If an electric cylinder overruns its retracted end, this part must stop the ball nut without metal striking metal. It sits in a greasy round well, 63 mm across. From the well's floor, the nut's flat face should first touch at 14 mm. Six M6 cap heads, 10 mm across and 6 mm high, hang from that face on a 51 mm circle at 0, 45, 135, 180, 225 and 315°. A 25 mm screw turns on the axis, through a 29 mm hole in the floor, which has M3 threads on a 54 mm circle at 90 and 270°. The moving parts bring 14 J, a lifted load can press on with 5.9 kN, and the force should stay under 25 kN. 400 are made a year.

This takes some millimetres of give, so the buffer is an elastic column. TPU of 95 Shore A does that in a small space and stands grease. At 400 a year it is turned from tube; a mould would have little to do.

The nose is 39 mm outside, because the hanging screw heads leave a 41 mm circle free. Its 29 mm bore matches the floor's hole and clears the screw by 2 mm all round. It stands 11 mm above the foot, with room to bulge. At an estimated 3 kN/mm, 14 J compresses it √(2 × 14 / 3,000,000) = 3.1 mm at 9 kN, to be tested.

The foot is 62.5 mm across, so it drops into the well, and 3 mm thick. Two 3.4 mm holes take M3 screws at the angles where no nut screw hangs. With the 5.9 kN load, the buffer gives over 5 mm; the heads then meet the foot, at an estimated 20 kN.

The model, in CadQuery:

```python
"""Rear buffer."""

import math
import cadquery as cq

EDGE = 0.5  # broken edges and lead-ins
LOOSE = 0.5  # round a ring that only lies in its seat
CLEARANCE = {2.5: 2.9, 3: 3.4, 4: 4.5, 5: 5.5, 6: 6.6, 8: 9}
BORE = 63
REAR_BUFFER_D, REAR_BUFFER_L, BUFFER_FOOT = 39, 14, 3
BUFFER_SCREW = 3
BUFFER_PCD = 54
BUFFER_ANGLES = (90, 270)
BLOCK_THROAT_D = 29


def on_circle(pcd, angles):
    return [(pcd / 2 * math.cos(math.radians(a)), pcd / 2 * math.sin(math.radians(a))) for a in angles]


BUFFER_SCREWS = on_circle(BUFFER_PCD, BUFFER_ANGLES)


def buffer_body(bore, foot, nose, length):
    """Polyurethane of 95 Shore A: a foot that holds it, and a nose with room to bulge. It gives about 3 mm and takes the 14 J of rotor and payload at full speed."""
    return (
        cq.Workplane("XY")
        .circle(foot / 2)
        .extrude(BUFFER_FOOT)
        .faces(">Z")
        .edges()
        .chamfer(EDGE)
        .faces(">Z")
        .workplane()
        .circle(nose / 2)
        .extrude(length - BUFFER_FOOT)
        .faces(">Z")
        .workplane()
        .hole(bore)
        .faces("<Z or >Z")
        .edges()
        .chamfer(EDGE)
    )


# meets the nut's flange inside its screw heads; 3 kN a mm
result = (
    buffer_body(BLOCK_THROAT_D, BORE - LOOSE, REAR_BUFFER_D, REAR_BUFFER_L)
    .faces("<Z")
    .workplane(origin=(0, 0, 0))
    .pushPoints(BUFFER_SCREWS)
    .hole(CLEARANCE[BUFFER_SCREW], BUFFER_FOOT)
)
```
